Two plungers side by side lift a forklift's middle mast stage by 2860 mm; 200 are needed a year. Together they carry 43 kN laden, at no more than 145 bar, but they must need more than 110 bar, so that another cylinder on the same line moves first. The relief valve opens at 175 bar. Each plunger stands on a guide piston in a barrel of 52 mm bore, and its top bears against a 20 mm head plate, 3355 mm higher. At full stroke the gland is 3290 mm below the head, and a steady that rises with the plunger holds it sideways 395 mm below the head. Gland and steady are bored to suit the plunger, which slides through a lip seal and a wiper.

Pressure sets the diameter. With 21.5 kN each, 145 bar asks for at least 43.5 mm and 110 bar allows at most 49.9 mm. I take 45 mm, which works at 135 bar.

Buckling is the danger. With gland, steady and head as supports, the buckling length is 0.7 x (2895 + 395/3) = 2119 mm, so the plunger holds π² x 210,000 x 201,300 / 2119² = 93 kN. At the relief it pushes with 27.8 kN, a factor of 3.3.

The seals need a hard, smooth surface, so I use hardened shaft bar, bought ground and chromed, and leave its skin alone. It is sawn to 3355 mm and tapped M12, 26 deep, in both ends, for the piston below and the head above. The ends have no lead-in, so the plunger must go through the seals on a fitting cone.

The part in OpenSCAD (millimetres):

```openscad
// Main plunger.

$fn = 96;

ROD = 45;
LENGTH = 3355;
SCREW = 12;
PITCH = 1.75;
eps = 0.01;

// A blind thread, with the core hole and the drill's point below it.
module tapped(d, depth, pitch = PITCH) {
    core = (d - pitch) / 2;
    end = depth + 2 * pitch;
    rotate_extrude()
        polygon([
            [0, -eps], [d / 2, -eps], [d / 2, depth],
            [core, depth], [core, end], [0, end + 0.6 * core]
        ]);
}

difference() {
    cylinder(d = ROD, h = LENGTH);
    tapped(SCREW, 2 * SCREW + 2);
    translate([0, 0, LENGTH])
        mirror([0, 0, 1])
            tapped(SCREW, 26);
}
```
